The tether of a sewer crawler ends in a hinged tail, and this part holds the tail to the body's rear wall. Take the hinge pin as the datum.

The wall is 44 mm ahead of it, with four M5 threads at ±5 mm across and ±8 mm in height. The pin is 8 mm thick, with a grip of 40 mm. The tail block is 26 mm wide and reaches 14 mm below the pin when level. It swings up by 90° and needs a flat stop 14 mm under the pin at both ends of that swing. Above, the way must stay open for the tail and its lead. A sonde and a valve on the wall begin 24 mm below the pin.

Recovery pulls the tether straight back at 1,500 N. Everything is wet and gritty. 150 a year.

A pull of 1,500 N calls for a fork with the pin in double shear. I mill it in one piece from 6061-T6 and anodise it.

It is 40 mm wide to suit the pin. A 26.4 mm slot gives the tail 0.2 mm a side and leaves cheeks of 6.8 mm, so the pin bears on them with 1,500 / (2 × 6.8 × 8) = 14 N/mm². The slot's floor lies 14 mm under the pin and is 5 mm thick. It is the stop for both ends of the swing and also ties the cheeks together. The whole ends 19 mm below the pin, clear of the sonde.

The front wall is 4.8 mm thick. The cheeks pull on it 11.6 mm outside the screws, which gives about 100 N/mm² along the screw line even if the floor does not help. The slot is open at the top and rear, so one cutter reaches all of it; its upright corners have 3.7 mm radii.

CAD program (CadQuery, mm):

```python
"""Tail seat."""

import cadquery as cq

CLEAR = {2: 2.4, 2.5: 2.9, 3: 3.4, 4: 4.5, 5: 5.5, 6: 6.6, 8: 9}
BODY_REAR = 180
PIN_D = 8
CLEVIS_W = 40
TAIL_Y = 224
TAIL_W = 26
TAIL_H = 28
TAIL_SCREWS, TAIL_WALL = [(5, 8), (-5, 8), (5, -8), (-5, -8)], 4.8

wall, half = BODY_REAR - TAIL_Y, TAIL_H / 2

pocket = (
    cq.Workplane("XY", origin=(0, wall + TAIL_WALL, -half))
    .box(TAIL_W + 0.4, 30 - wall - TAIL_WALL, TAIL_H, centered=(True, False, False))
    .edges("|Z")
    .fillet(3.7)
)

seat = (
    cq.Workplane("XY", origin=(0, wall, -half - 5))
    .box(CLEVIS_W, 14 - wall, TAIL_H + 5, centered=(True, False, False))
    .edges(">Y and >Z")
    .fillet(12)
    .edges(">Y and <Z")
    .fillet(2)
    .cut(pocket)
    .faces(">X")
    .workplane(origin=(0, 0, 0))
    .cskHole(PIN_D, PIN_D + 2 * 0.4, 90)
    .faces("<Y")
    .workplane(origin=(0, 0, 0))
    .pushPoints(TAIL_SCREWS)
    .hole(CLEAR[5], TAIL_WALL)
)

result = seat
```
